In a hand-set ball joint, this collar presses a plastic seat on the ball and so sets how hard the joint moves. It also ends the tilt. Datum: the ball's centre, outward positive, in mm.

- Housing: internal thread M52 × 1.5 from 3 to 10, its end face at 10, 58.8 across on a ball of radius 33 centred at −5. Leave 1 for setting.
- Seat: acetal, Ø46.18, from 3.1 to 11, held here by a light press fit.
- The ball is Ø40 and in one piece with its stem, which has a Ø18 neck and widens to Ø40 at 28. The collar goes on over the stem's wide part. The stem must stop at 30° of tilt, on the neck.
- A brass-tipped screw in the housing presses on the collar's thread at 6.
- Thrust: 400 N as set, 700 N at most.
- Turned by hand; 200 per year.

The tilt stop fixes the mouth. With its edge at radius 20.3 and height 17, the distance to a neck tilted 30° is 20.3 cos 30° − 17 sin 30° = 9.1 mm, and the neck's radius is 9. At Ø40.6 the mouth also passes over the stem's Ø40. At that tilt the stem's wide part still clears the collar's outer edge by about 1 mm.

All of it but the spanner's holes is round, so it is turned, bored and threaded from 6061-T6 bar. A driven flat-bottomed drill then sinks the holes, since a pointed one would wander on the slope. The seat presses into a 46.1 mm bore, 0.08 mm tight, and rests on a 6 mm lip that carries the thrust.

A relief between thread and shoulder lets the collar screw right home. The wall there is 24.9 − 23.05 = 1.85 mm. The shoulder stands 1 mm off the housing, which is the range for setting. Outside, the collar carries on the housing's ball shape. That shape alone leaves no hold for turning it by hand: the flank is smooth, 6 mm high and leans in by 35°, so fingers slide off. At 700 N the thread alone, with 0.18 for friction and pitch, takes 700 × 25.5 × 0.18 = 3200 N mm, or 3.2 N m, and the seat's drag on the ball comes on top. So the flank has four radial holes at height 14, Ø4.2 and 4 mm deep, for the 4 mm pin of a spanner worked by hand. Behind them 2.7 mm of wall is left, and 0.9 mm above and below. The spanner's heel bears on the slope, so the hand also holds it down. Powder coat leaves thread, bore and spanner holes masked.

The model, in CadQuery:

```python
"""Friction collar. It sets the ball's drag, from nothing to 700 N at its shoulder, and a set screw then locks its thread. Its mouth stops the neck.
The ball's centre lies at z = 83, and outward is +z."""

import cadquery as cq

BALL_R = 33
COLLAR_Z = 94
SPANNER_D, SPANNER_Z, SPANNER_FLOOR = 4.2, 97, 23  # holes in the flank for a spanner's 4 mm pin: diameter, height and the radius of their floor

collar = (
    cq.Workplane("XZ")
    .moveTo(23.55, 85.5)
    .lineTo(25, 85.5)
    .lineTo(26, 86.5)
    .lineTo(26, 92)
    .lineTo(24.9, 92)
    .lineTo(24.9, COLLAR_Z)
    .lineTo(28.86, COLLAR_Z)
    .radiusArc((24.6, 100), -BALL_R)
    .lineTo(20.3, 100)
    .lineTo(20.3, COLLAR_Z)
    .lineTo(23.05, COLLAR_Z)
    .lineTo(23.05, 86)
    .close()
    .revolve(360, (0, 0), (0, 1))
)

spanner_hole = cq.Workplane("YZ", origin=(SPANNER_FLOOR, 0, SPANNER_Z)).circle(SPANNER_D / 2).extrude(10)
for turn in (45, 135, 225, 315):
    collar = collar.cut(spanner_hole.rotate((0, 0, 0), (0, 0, 1), turn))

result = collar
```
